Job: the forearm of a robot, a straight hollow link between elbow and wrist, with cables inside. All heights are from its lower end.

At the bottom it enters a collar with an 89.5 mm socket, 29 mm deep, and rests on a stop with an 82 mm bore. At the top, 742 mm up, it meets the shoulder of another collar, whose 82.5 mm sleeve reaches 35 mm down inside the tube. Both collars have two opposite 6 mm cross holes, at 8 mm and at 727 mm, all in one plane.

When the wrist folds back, its cover sweeps past the top 110 mm, so nothing there may stand more than 47 mm from the tube's axis.

An emergency stop bends the lower end with 550 N m. In service, 16 kg hangs 941 mm from that end; the tube may let it down by 1 mm. It is open to dust and splashes. We build 400 a year.

The sweep limits the outside to 94 mm, and the lower socket needs just under 89.5 mm, so a standard 90 mm drawn tube fits both. With a 4 mm wall in 6061-T6 it sags 0.6 mm under the load. The 550 N m would put about 30 MPa on the net section at the lower pin holes.

The two ends differ. The lower seat is turned outside to 89.4 mm over 29 mm. The upper seat is bored to 82.6 mm over 36 mm, 1 mm deeper than the sleeve, so the tube's end surely meets the collar's shoulder. Each leaves 0.05 mm all round for adhesive and a 3.7 mm wall. Joining from the inside at the top keeps the outside at 90 mm where the wrist passes.

Pairs of 6 mm holes take pins through tube and collar. The tube is anodised.

The model, in FreeCAD:

```python
"""Forearm tube."""

import math
import FreeCAD as App
import Part
from FreeCAD import Vector

FOREARM = 896  # axis 3 to axis 4
LEAD_IN = 0.5
WRIST_NECK = 61
FOREARM_TUBE_D, FOREARM_TUBE_WALL = 90, 4
SKIM = 0.3  # turned off a side of the drawn tubes where a collar is bonded
TUBE_PINS = 2
TUBE_PIN = 6
FOREARM_COLLAR_TOP, FOREARM_COLLAR_FLOOR, FOREARM_COLLAR_PIN_AT = 15, -14, -6
WRIST_COLLAR_TOP, WRIST_COLLAR_SLEEVE, WRIST_COLLAR_PIN_AT = 12, 35, 27
BEND_TOP = 95
FOREARM_TUBE_LONG = FOREARM - BEND_TOP - FOREARM_COLLAR_FLOOR - WRIST_NECK - WRIST_COLLAR_TOP


def chamfered(outline):
    """The corners (radius, z) of an outline; a third number chamfers that corner."""
    points = []
    for k, (r, z, *cut) in enumerate(outline):
        if not cut:
            points.append((r, z))
            continue
        for other in (outline[k - 1], outline[(k + 1) % len(outline)]):
            share = cut[0] / math.dist((r, z), other[:2])
            points.append((r + (other[0] - r) * share, z + (other[1] - z) * share))
    return points


def half_section(outline):
    """A face to revolve about z."""
    points = [Vector(r, 0, z) for r, z in chamfered(outline)]
    return Part.Face(Part.makePolygon(points + points[:1]))


def forearm_tube_outline():
    """With a turned seat for the collar at each end: outside, but inside for the wrist's."""
    outer, inner, end = FOREARM_TUBE_D / 2, FOREARM_TUBE_D / 2 - FOREARM_TUBE_WALL, FOREARM_TUBE_LONG
    seat = FOREARM_COLLAR_TOP - FOREARM_COLLAR_FLOOR
    foot = [(outer, seat + SKIM), (outer - SKIM, seat), (outer - SKIM, 0, LEAD_IN), (inner, 0, LEAD_IN)]
    sleeve_end = end - WRIST_COLLAR_SLEEVE - 1
    return [(inner, sleeve_end - SKIM), (inner + SKIM, sleeve_end), (inner + SKIM, end, LEAD_IN), (outer, end, LEAD_IN), *foot]


def tube_holes(*heights):
    depth = FOREARM_TUBE_WALL + 1.5
    holes = []
    for z in heights:
        for k in range(TUBE_PINS):
            angle = math.radians(k * 360 / TUBE_PINS)
            outward = Vector(math.cos(angle), math.sin(angle), 0)
            base = outward * (FOREARM_TUBE_D / 2 - depth) + Vector(0, 0, z)
            holes.append(Part.makeCylinder(TUBE_PIN / 2, depth + 1, base, outward))
    return holes


def forearm_tube_holes():
    return tube_holes(FOREARM_COLLAR_PIN_AT - FOREARM_COLLAR_FLOOR, FOREARM_TUBE_LONG - WRIST_COLLAR_PIN_AT + WRIST_COLLAR_TOP)


tube = half_section(forearm_tube_outline()).revolve(Vector(0, 0, 0), Vector(0, 0, 1), 360)
result = tube.cut(forearm_tube_holes())
Part.show(result)
```
